Light cover for the front right corner of a low mobile robot. People must see the corner glow from the front and from the side.

- Datum: floor, middle of the robot; x to the right, y rearward, z up; mm.
- The body's outline at z 52: side at x 263, corner radius 105, front end of radius 620 reaching y -382. It leans in by 3° going up.
- The light runs round the corner from y -158 on the side to x 190 on the front.
- Below: two seats at z 52 with M4 threads, at (247, -180) and (197, -334).
- Above: the edges of the white body cover and of the front panel, at z 66.4.
- Inside: a self-adhesive LED strip, 8 high and 2 thick, stuck to the lens.
- It stands just above a rubber bumper and may be knocked by carts and feet.
- 1,000 a year.

The corner gets knocked and has to pass light, so I choose polycarbonate, injection moulded as one curved band.

The band is 14 high, from z 52 to z 66, and leaves a 0.4 mm seam under the cover and the panel. Its outer face follows the body's lean and stands 0.5 mm proud at the foot. The inner face leans the other way by 1°, so that the core comes out upward. The wall therefore thins from 3 mm at the foot to 2 at the top, and the LED strip sticks to a smooth surface with no ribs to cast shadows.

Two tabs, 3 thick and 14 wide, reach inward from the foot to the M4 seats. One leaves the side and the other the front, so the two screws hold both ends of the bend. Their holes are 4.5 mm. The tabs lie below the strip, and the body hides them and their screws.

With no radius, the tabs would meet the band in sharp inside corners. Polycarbonate cracks from such notches when it is knocked, so these roots have a radius of 1 mm, on top of each tab and at its sides. Above the tabs that still leaves 10 mm of height for the 8 mm strip.

CAD program (CadQuery, mm):

```python
"""Right lens."""

import math
import cadquery as cq

HALF_W, HALF_L = 263, 382  # at the foot of the white covers
END_R, CORNER_R = 620, 105
LEAN = 3  # degrees that the covers lean in
WALL = 3
COVER_Z = 52
LENS_X, LENS_Y, LENS_Z = 190, -158, 66  # the two ends of a corner light, and its top
LENS_SCREWS = [(247, -180), (197, -334)]
ROOT_R = 1  # where the tabs meet the band; it ends just under the LED strip
RIM_Z = 50
CLEAR = {3: 3.4, 4: 4.5, 5: 5.5, 6: 6.6, 8: 9, 10: 11}


def sin(degrees):
    return math.sin(math.radians(degrees))


def cos(degrees):
    return math.cos(math.radians(degrees))


def tan(degrees):
    return math.tan(math.radians(degrees))


def barrel(w, l, end_r, corner_r, z=0):
    """Straight sides at x = w, crowned ends at y = l, round corners."""
    x, centre = w - corner_r, l - end_r
    y = centre + math.sqrt((end_r - corner_r) ** 2 - x**2)
    a = math.degrees(math.asin(x / (end_r - corner_r)))
    u, v = end_r * sin(a), centre + end_r * cos(a)  # where corner and end meet
    mx, my = x + corner_r * sin(45 + a / 2), y + corner_r * cos(45 + a / 2)  # mid-corner
    return (
        cq.Workplane("XY", origin=(0, 0, z))
        .moveTo(w, y)
        .lineTo(w, -y)
        .threePointArc((mx, -my), (u, -v))
        .threePointArc((0, -l), (-u, -v))
        .threePointArc((-mx, -my), (-w, -y))
        .lineTo(-w, y)
        .threePointArc((-mx, my), (-u, v))
        .threePointArc((0, l), (u, v))
        .threePointArc((mx, my), (w, y))
        .close()
        .val()
    )


def plan(z, side):
    """The body's outline at height z, set in from the covers' foot."""
    return barrel(HALF_W - side, HALF_L - side, END_R - side, CORNER_R - side, z)


def leaning(z0, z1, inset=0, lean=LEAN, foot=COVER_Z):
    """The outline drawn up from z0 to z1, leaning in; at the height foot it is set in by inset."""
    heights = (z0, z1) if lean > 0 else (z1, z0)
    outlines = [plan(z, inset + (z - foot) * tan(lean)) for z in heights]
    return cq.Workplane(obj=cq.Solid.makeLoft(outlines, True))


def corner(z0, z1, x=LENS_X, y=LENS_Y):
    return cq.Workplane("XY", origin=(x, y - HALF_L, z0)).box(HALF_W, HALF_L, z1 - z0, centered=False)


def at_root(edge):
    """Whether an edge lies where a tab meets the inside of the band."""
    c = edge.Center()
    return 53 < c.z < 56 and c.x > 195 and (c.x > 259 or c.y < -343)


band = leaning(COVER_Z, LENS_Z, -0.5).cut(leaning(RIM_Z, LENS_Z + 1, 2.5, lean=-1))

(x1, y1), (x2, y2) = LENS_SCREWS
tabs = (
    cq.Workplane("XY", origin=(0, 0, COVER_Z))
    .center(x1 + 14, y1)
    .slot2D(28 + 14, 14)
    .extrude(WALL)
    .union(
        cq.Workplane("XY", origin=(0, 0, COVER_Z))
        .center(x2, y2 - 14)
        .slot2D(28 + 14, 14, 90)
        .extrude(WALL)
    )
    .intersect(leaning(RIM_Z, LENS_Z, 1))
)

lens = band.union(tabs).intersect(corner(RIM_Z, LENS_Z + 1))
lens = lens.edges().filter(at_root).fillet(ROOT_R)  # the tabs' roots

screws = (
    cq.Workplane("XY", origin=(0, 0, COVER_Z))
    .pushPoints(LENS_SCREWS)
    .circle(CLEAR[4] / 2)
    .extrude(WALL)
)

result = lens.cut(screws)
```
